The forearm of our reception robot ends in a sleeve rather than a hand. It continues a tubular elbow and should swell gently toward the wrist, to about 85 mm across and 100 mm long.

Datum: the elbow's end face. The elbow is 62 mm across there, with a spigot 48 mm across and 9.5 mm long standing out of it. At the wrist, a metal plate 66 mm across and 2 mm thick lies on the end; it has four 3.4 mm holes on a 44 mm circle. Nothing passes through the forearm. Visitors will take hold of it, so count on 50 N sideways at the wrist. The surface is painted gloss white like the rest of the body. The robot has two arms, and we build 120 a year.

A hollow swelling shape in small numbers is cheapest printed. ABS is used because it sands, fills and paints well.

The sleeve slips over the elbow's spigot with 0.2 mm all round and is glued there. Outside it starts at the elbow's 62 mm, steps out near 30 mm and swells to 84 mm. Beyond the glued seat, walls are about 1.8 to 3.6 mm. The sideways 50 N bends the narrow end with 4.2 N m, which is under 1 MPa.

The wrist is closed by a 6 mm end wall with a 16 mm hole in the middle. Four 2.3 mm pilot holes on the 44 mm circle take 2.9 mm tapping screws for the plate.

It prints standing on that end wall. The inside then narrows upward to the spigot's seat, and the shoulder there slopes at about 45°, so it needs no support.

CAD program (build123d, mm):

```python
"""Cuff."""

import math
from build123d import *

PILOT = 2.3  # for a 2.9 tapping screw
BOND = 0.2  # glue line
ELBOW_D = 62
SPIGOT_D, SPIGOT_L = 48, 10
CUFF_D = 82
CUFF_L = 100
WRIST_PCD = 44


def ring_of(d, count, start=0):
    return [(d / 2 * math.cos(math.radians(start + 360 * k / count)), d / 2 * math.sin(math.radians(start + 360 * k / count))) for k in range(count)]


def rod(d, z0, z1, points=((0, 0),), mode=Mode.ADD):
    """Cylinders along z."""
    with Locations(*[(x, y, (z0 + z1) / 2) for x, y in points]):
        Cylinder(d / 2, abs(z1 - z0), mode=mode)


def bore(d, z0, z1, points=((0, 0),)):
    rod(d, z0, z1, points, Mode.SUBTRACT)


r, seat, floor = CUFF_D / 2, SPIGOT_D / 2 + BOND, CUFF_L - 6
with BuildPart() as cuff:
    with BuildSketch(Plane.XZ):
        with BuildLine():
            Polyline((r, CUFF_L - 3), (r - 3, CUFF_L), (8, CUFF_L), (8, floor), (r - 2.5, floor), (r - 2.5, 64), (r - 7, 34), (ELBOW_D / 2, 29), (ELBOW_D / 2 - 1, 16),
                     (seat, SPIGOT_L), (seat, 0), (ELBOW_D / 2, 0), (ELBOW_D / 2 + 2, 28), (r - 6, 31))
            RadiusArc((r - 6, 31), (r, CUFF_L - 3), -160)
        make_face()
    revolve(axis=Axis.Z)
    bore(PILOT, floor, CUFF_L, ring_of(WRIST_PCD, 4, 45))

result = cuff.part
```
